Design a bearing pad for a square post that slides up and down in a steel box. Each box has four pads, at the top and bottom of its front and rear walls.

Inside, the box is 88 mm fore and aft and 128 mm across, with 6 mm corner radii. Its walls are 6 mm thick. The post measures 64 mm fore and aft over its polished stainless strips, which are 44 mm wide. The total play wanted is 0.5 mm. The post also leans, so that a strip wanders up to 28 mm to either side of the middle. Each wall has two 6.6 mm holes per pad, 44 mm either side of the middle and 17.5 mm from the box's end.

A pad is pressed with 7.5 kN. It runs in cement slurry, without regular grease. 480 a year.

Acetal slides on polished stainless steel without grease and takes up little water. At 35 mm high under a 44 mm strip, the pressure is 7500 / (44 × 35) = 4.9 MPa, modest for this plastic.

The box and post leave (88 − 64 − 0.5) / 2 = 11.75 mm, and that is the nominal thickness. Welded boxes vary, so each pad is cut to suit its own.

The length is 114 mm. The strip's edge wanders to 22 + 28 = 50 mm from the middle and the pad reaches 57, so the strip never runs off. It also still fits on the flat between the box's corner radii.

The wall backs the whole pad, so the screws only keep it in place. Two holes are tapped M6, 88 mm apart. M6 × 16 screws from outside enter 10 mm and stay below the sliding face. The pad is sawn from flat bar and tapped in a jig.

The part in build123d (millimetres):

```python
"""Slide pad. Its thickness is cut to suit its box; its screws only keep it in place. Drawn lying on its back: the face on the box's wall is z = 0, and y runs along the box's height"""

from build123d import *

END_PLAY = 0.5  # the post's total play between front and rear pads
SLIDE_W = 60
STRIP_T = 2
SLIDE_BOX_L = 100
SLIDE_BOX_WALL = 6
SLIDE_PAD_L, SLIDE_PAD_H, SLIDE_BOLT_Y = 114, 35, 44  # 5 kN of drag press a pad with 7.5 kN, 5 MPa; each slide then rubs with 1.3 kN
SLIDE_PAD_T = (SLIDE_BOX_L - SLIDE_W - END_PLAY) / 2 - SLIDE_BOX_WALL - STRIP_T
UP, DOWN, AFT, FORE, RIGHT, LEFT = (Vector(v) for v in ((0, 0, 1), (0, 0, -1), (1, 0, 0), (-1, 0, 0), (0, 1, 0), (0, -1, 0)))
STANDING = (Align.CENTER, Align.CENTER, Align.MIN)


def round_bar(d, length, way, *spots, mode=Mode.ADD):
    with Locations(*[Plane(spot, z_dir=way).location for spot in spots]):
        Cylinder(d / 2, length, align=STANDING, mode=mode)


def drill(d, depth, way, *spots):
    round_bar(d, depth, way, *spots, mode=Mode.SUBTRACT)


def block(x0, x1, y0, y1, z0, z1, edge=0, mode=Mode.ADD):
    solid = Solid.make_box(x1 - x0, y1 - y0, z1 - z0, Plane((x0, y0, z0)))
    add(solid.fillet(edge, solid.edges()) if edge else solid, mode=mode)


with BuildPart() as pad:
    block(-SLIDE_PAD_L / 2, SLIDE_PAD_L / 2, -SLIDE_PAD_H / 2, SLIDE_PAD_H / 2, 0, SLIDE_PAD_T)
    drill(6, SLIDE_PAD_T, UP, (SLIDE_BOLT_Y, 0, 0), (-SLIDE_BOLT_Y, 0, 0))

result = pad.part
```
